What links a humanoid's neck cross to the drive that turns its head? The cross's centre is the datum: 5 mm pins reach 14 mm forward and back from a cross 17 mm wide, and the piece rolls on them 25° each way; the drive's output flange faces down 28 mm above, with a 10 mm spigot 2 mm long and, on an 18 mm circle, four M3 threads and a 3 mm dowel. Two actuators push or pull 120 N each on a 6 mm cross spindle 22 mm behind the centre and level with it, their ball ends leaving 25 mm between them, while the drive can stall at 11 N m; the neck is dry and covered, and 40 pieces a year are wanted.

The shape is a small table with four legs: two cheeks for the roll pins and two lugs for the spindle. I print it in PA12, since the legs stand in two directions and 40 a year pays for no tool.

The top is 5 mm thick, 25 mm wide and 36.5 mm long. Nylon creeps under screw heads, so its four screw holes are 4.55 mm and take steel sleeves that carry the clamp load. At stall, four sleeves and the dowel share 11 N m at 9 mm: 244 N each, or 11 MPa under a 4.5 × 5 mm sleeve and about 18 MPa under the thinner dowel.

The cheeks are 4.9 mm thick and widen from a 13 mm eye to 22 mm at the root. Their seats are reamed to 7.05 mm for lined bronze bushes, so the pins do not turn in nylon.

The lugs end 12.5 mm from the middle, flush with the ball ends, so the spindle is supported right up to the load.

The model, in build123d:

```python
"""Neck fork. Under the head's yaw drive: the roll bearings, and two lugs for the actuators' spindle."""

import math
from collections import namedtuple
from build123d import *

X, Y, Z = Vector(1, 0, 0), Vector(0, 1, 0), Vector(0, 0, 1)
LEFT, RIGHT = SIDES = 1, -1
FAR = 400  # reach of a cutting body
HERE = Location()
NECK_Z = 1462
CLEARANCE = {2: 2.4, 2.5: 2.9, 3: 3.4, 4: 4.5, 5: 5.5, 8: 9, 12: 13.5}
BOND = 0.05
Drive = namedtuple("Drive", "d gear pilot out out_pcd out_screw case_pcd stator plate rated peak")
DRIVES = {11: Drive(44, 16, 28, 25, 18, 3, 36, 32, 5, 5, 11), 14: Drive(54, 19, 35, 32, 22, 4, 45, 38, 5, 10, 36), 17: Drive(64, 22, 43, 40, 28, 4, 54, 50, 8, 24, 54)}
SPIGOT_D = 10
SLEEVE_BUSH = 3.2, 4.5, 5, 6.4, 1  # under each screw in a nylon flange: bore, outside, length, flange, its thickness
BRACKET_T = 5
Jack = namedtuple("Jack", "length ball bore reach eye eye_w case_d case_from case_to rod_d stroke motor")
NECK_CHEEK = (9.6, 14.5)
NECK_CHEEK_R = 6.5
NECK_BUSH = (5.04, 7, 4, 11, 1)
FORK_CHEEK_W = 22
NECK_ROD = (18, 22)
NECK_TOP = 1490
NECK_SPINDLE_D = 6
NECK_JACK = Jack(172, 8, 3, 5.5, 13, 3, 16, 14, 132, 6, 20, None)  # motor, gears and driver lie in line behind the screw
NECK_LUG = NECK_ROD[0] - NECK_JACK.reach


def rod(d, start, end):
    start, end = Vector(start), Vector(end)
    return Solid.make_cylinder(d / 2, (end - start).length, Plane(start, z_dir=end - start))


def peg(d, at, way, length, back=0):
    """A cylinder from `back` behind a point to `length` along a direction."""
    at, way = Vector(at), Vector(way).normalized()
    return rod(d, at - way * back, at + way * length)


def prism(outline, along, lo=-FAR, hi=FAR, r=0):
    """An outline in the other two coordinates, extruded along x, y or z. A list within it is a smooth run; r rounds its corners."""
    spot = lambda p: Vector(*p[:"xyz".index(along)], lo, *p["xyz".index(along):])
    runs = [[spot(p) for p in run] if isinstance(run, list) else [spot(run)] for run in outline]
    edges = [Edge.make_spline(run) for run in runs if len(run) > 1]
    edges += [Edge.make_line(a[-1], b[0]) for a, b in zip(runs, runs[1:] + runs[:1]) if (a[-1] - b[0]).length > 1e-6]
    face = Face(Wire(edges))
    return Solid.extrude(face.fillet_2d(r, face.vertices()) if r else face, dict(x=X, y=Y, z=Z)[along] * (hi - lo))


def bar(spots, along, lo, hi):
    """A lever: round eyes (u, v, diameter) joined one to the next by their tangents."""
    point = lambda u, v, w: (*(u, v)[:"xyz".index(along)], w, *(u, v)["xyz".index(along):])
    parts = [rod(d, point(u, v, lo), point(u, v, hi)) for u, v, d in spots]
    for (u0, v0, d0), (u1, v1, d1) in zip(spots, spots[1:]):
        heading, spread = math.atan2(v1 - v0, u1 - u0), math.acos((d0 - d1) / 2 / math.hypot(u1 - u0, v1 - v0))
        corner = lambda u, v, d, s: (u + d / 2 * math.cos(heading + s * spread), v + d / 2 * math.sin(heading + s * spread))
        parts.append(prism([corner(u0, v0, d0, 1), corner(u1, v1, d1, 1), corner(u1, v1, d1, -1), corner(u0, v0, d0, -1)], along, lo, hi))
    return parts[0].fuse(*parts[1:]).clean()


def both(half):
    """Half an outline and its mirror image, as one loop."""
    return [*half, *((-p[0], *p[1:]) for p in reversed(half) if p[0])]


def upright_holes(d, spots, z0, z1):
    return [rod(d, (x, y, z0), (x, y, z1)) for x, y in spots]


def circle_of(pcd, count=4, start=45):
    return [(pcd / 2 * math.cos(a := math.radians(start + 360 * k / count)), pcd / 2 * math.sin(a)) for k in range(count)]


def grow(*solids):
    for solid in solids:
        add(solid)


def cut(*solids):
    add(list(solids), mode=Mode.SUBTRACT)


def flange_holes(size):
    """Where a drive's output is screwed on: (diameter, places) of its spigot, its screws and its dowel."""
    drive = DRIVES[size]
    return [(SPIGOT_D, [(0, 0)]), (CLEARANCE[drive.out_screw], circle_of(drive.out_pcd)), (drive.out_screw, [(0, drive.out_pcd / 2)])]


def nylon_flange_holes():
    """The same in printed nylon, where each screw stands in a steel sleeve."""
    (spigot, middle), (_, screws), (dowel, spot) = flange_holes(11)
    return [(spigot + 0.15, middle), (SLEEVE_BUSH[1] + BOND, screws), (dowel + BOND, spot)]


def drilled(holes, thick, place=HERE):
    cut(*(place * hole for d, spots in holes for hole in upright_holes(d, spots, 0, thick)))


def neck_joints(way, spindle):
    """Seats for the two bushes on an axis, and for the spindle that carries the actuators' balls."""
    cut(peg(NECK_BUSH[1] + BOND, (0, 0, 0), way, NECK_CHEEK[1], NECK_CHEEK[1]), peg(NECK_SPINDLE_D + BOND, spindle, X, NECK_LUG, NECK_LUG))


def neck_cheeks(along, root, width):
    """Two eyes, each widening to its root."""
    inner, outer = NECK_CHEEK
    for s in SIDES:
        grow(bar([(0, 0, 2 * NECK_CHEEK_R)], along, s * inner, s * outer), prism(both([(NECK_CHEEK_R - 0.1, 0), (width / 2, root)]), along, s * inner, s * outer))


top = NECK_TOP - NECK_Z
with BuildPart() as fork:
    add(prism(both([(NECK_LUG, -NECK_CHEEK[1]), (NECK_LUG, NECK_ROD[1])]), "z", top - BRACKET_T, top, r=1.5))
    neck_cheeks("y", top - BRACKET_T, FORK_CHEEK_W)
    grow(*(bar([(NECK_ROD[1], 0, 12), (15.5, top - 6, 10)], "x", s * 4, s * NECK_LUG) for s in SIDES))
    neck_joints(Y, (0, NECK_ROD[1], 0))
    drilled(nylon_flange_holes(), BRACKET_T, Pos(0, 0, top - BRACKET_T))

result = fork.part
```
